Two chain idlers sit low in the robot's base, and hands or loose film must be kept away from their hubs and from the nip between them. Take the lower idler's axis as datum. The other axis lies 76.4 mm behind it and 76.4 above. Both idlers are 83 in diameter over the teeth.

Each turns on a fixed sleeve, clamped by an M12 screw from the open side. The sleeves end 1.2 mm outside the chain's plates. The chain comes down ahead of the lower idler, passes under it and runs off to the rear; it comes back under the upper one and rises ahead of it. It runs both ways, so it can draw in a finger at either end of its wrap on each idler.

At its lowest point the lift's carriage brings an arm down past the open side. It occupies 88 to 114 mm behind the datum and stands only 5 mm off the sleeves' ends. A part of it also bridges over the top, 122 above the datum. In front, the carriage's shell comes down as near as 55 ahead of the datum.

The guard carries no load beyond a push by hand. We need 600 a year.

With 5 mm between sleeve and passing arm, a folded box won't fit. A flat sheet does: 1.5 mm DC01, laser-cut and painted, lying on the ends of the sleeves. It clears the chain by 1.2 and the arm by 3.5.

The idlers' own M12 screws hold it through two 13.5 holes, so it needs no brackets, and two fixing points keep it from turning. The sheet is thus clamped in the idlers' joints, where paint would creep and slacken the screws: both faces stay bare over a circle of 26 round each hole.

The outline follows the two idlers. It runs from 50 ahead of the datum to 122 behind, and from 50 below to 113 above, which stays 9 under the arm's bridge. The lower rear corner is cut off at a slant, where there is no idler to cover. Both hubs and the nip between them are covered, and so is the lower idler's rim; the upper one's stands out by 5 mm at the top.

The chain sets the front and lower edges. It runs onto the lower idler 38 ahead of the datum and 38 below it, and can draw in a finger there. A smaller sheet, with its edges 23 ahead and 30 below, would cover the hub but leave these two points 15 and 8 outside. At 50 and 50 the sheet covers the chain's plates too, which reach 46, and stays 5 off the carriage's shell.

CAD program (CadQuery, mm):

```python
"""Chain guard. The origin is on the floor under the robot's drive axle, with +x to the rear and z up.
The brief's datum, the lower idler's axis, lies at x 163, z 125; the open side looks toward -y."""

import math
import cadquery as cq

CHAIN_PITCH = 15.875
CHAIN_TEETH = 15
CHAIN_R = CHAIN_PITCH / 2 / math.sin(math.pi / CHAIN_TEETH)
CHAIN_X = 163
SHAFT_Z = 125
LOW_IDLERS = [(CHAIN_X, SHAFT_Z), (CHAIN_X + 2 * CHAIN_R, SHAFT_Z + 2 * CHAIN_R)]
IDLER_PLATE_Y = (323, 335)
IDLER_SLEEVE_L, CHAIN_GUARD_T = 23, 1.5
CLEARANCE = {12: 13.5}

CHAIN_GUARD_Y = (IDLER_PLATE_Y[0] - IDLER_SLEEVE_L - CHAIN_GUARD_T, IDLER_PLATE_Y[0] - IDLER_SLEEVE_L)

# The front and lower edges lie beyond the chain's plates, where it runs onto the lower idler
part = (
    cq.Workplane("XZ", origin=(0, CHAIN_GUARD_Y[1], 0))
    .polyline([(113, 75), (200, 75), (285, 175), (285, 238), (113, 238)])
    .close()
    .extrude(CHAIN_GUARD_T)
    .edges("|Y and (not >Z)")
    .fillet(15)
    .edges("|Y and >Z")
    .fillet(5)
)

# Clearance holes through what the screws clamp.
part = (
    part.copyWorkplane(cq.Workplane("XZ", origin=(0, CHAIN_GUARD_Y[0], 0)))
    .pushPoints(LOW_IDLERS)
    .hole(CLEARANCE[12])
)

result = part
```
